- Turns a worm gearbox's output into the tilt of a ball launcher's head, through a link.
- Datum: the output shaft's axis and the gearbox face.
- Shaft: 8 mm, 7 mm over its flat.
- Link: on a 5 mm dowel pin, 18 mm from the shaft. The link's near face is 6.6 mm from the gearbox face, and the pin must stand fast in this part.
- Motion: swings back and forth through more than 100°.
- Torque: about 2 N m when driving; 3.5 N m held at rest when somebody leans on the head.
- Play at the shaft shows up as a nodding head.
- Mounted on the bench, before the gearbox goes into its frame.
- 2,000 a year.

Between gearbox and link there are 6.6 mm, so a flat plate of 5 mm fits with play on both sides. It is cut from sheet to a tapered outline: 18 mm wide at the shaft, about 12 mm at the pin.

The shaft's flat sets the alloy. It is 5.3 mm wide and presses on one half when loaded: 3 × 3,500 / (2.65² × 5) = about 300 MPa at the edge. 6061-T6 yields at about 275 MPa; 7075-T6 stands about 500.

The D-shaped bore is 0.1 mm larger than the shaft. An M3 grub screw, tapped through the edge onto the flat, takes up that play. The hub leaves about 6 mm of metal there for its thread.

The pin's hole is reamed to 4.98 mm, so the 5 mm dowel is pressed in and turns only in the link.

CAD program (build123d, mm):

```python
"""Crank. Its origin is on the shaft's axis, in the face toward the link, 6.2 mm from the gearbox face; z points to the gearbox."""

import math
from build123d import *

FINE_DRAFT = 0.6
PRESS = 0.02
EAR_T = 5
CRANK = 18
LINK_PIN = 5
CRANK_HUB = 9
ACROSS = Plane.XZ.location  # sketches in x and z, built along -y


def tan(angle):
    return math.tan(math.radians(angle))


def pegs(spots, root, tip, d, draft=FINE_DRAFT, at=Location()):
    """Round bosses, or the pins that core them: d at the tip, growing toward the root."""
    long, way = abs(tip - root), math.copysign(1, root - tip)
    planes = [Plane((x, y, tip), x_dir=(0.6, 0.8, 0), z_dir=(0, 0, way)) for x, y in spots]
    return [at * (Solid.make_cone(d / 2, d / 2 + long * tan(draft), long, p) if draft else Solid.make_cylinder(d / 2, long, p)) for p in planes]


def holes(spots, start, end, d, at=Location()):
    add(pegs(spots, start, end, d, 0, at), mode=Mode.SUBTRACT)


def outline(points, radius=0):
    with BuildSketch() as sketch:
        with BuildLine():
            Polyline(*points, close=True)
        make_face()
        if radius:
            fillet(sketch.vertices(), radius)
    return sketch.sketch


def d_shape(d, over_flat):
    """A shaft's section, with its flat toward +y."""
    with BuildSketch() as sketch:
        Circle(d / 2)
        with Locations((0, over_flat)):
            Rectangle(d, d, mode=Mode.SUBTRACT)
    return sketch.sketch


half = [(-CRANK_HUB, CRANK_HUB), (5, CRANK_HUB), (CRANK + 5.5, 5)]
with BuildPart() as crank:
    extrude(outline([(x, -y) for x, y in half] + half[::-1], 4.5), EAR_T, dir=(0, 0, 1))
    extrude(d_shape(8.1, 7.1), EAR_T, mode=Mode.SUBTRACT)
    holes([(CRANK, 0)], 0, EAR_T, LINK_PIN - PRESS)
    holes([(0, EAR_T / 2)], 0, -10, 3, ACROSS)

result = crank.part
```
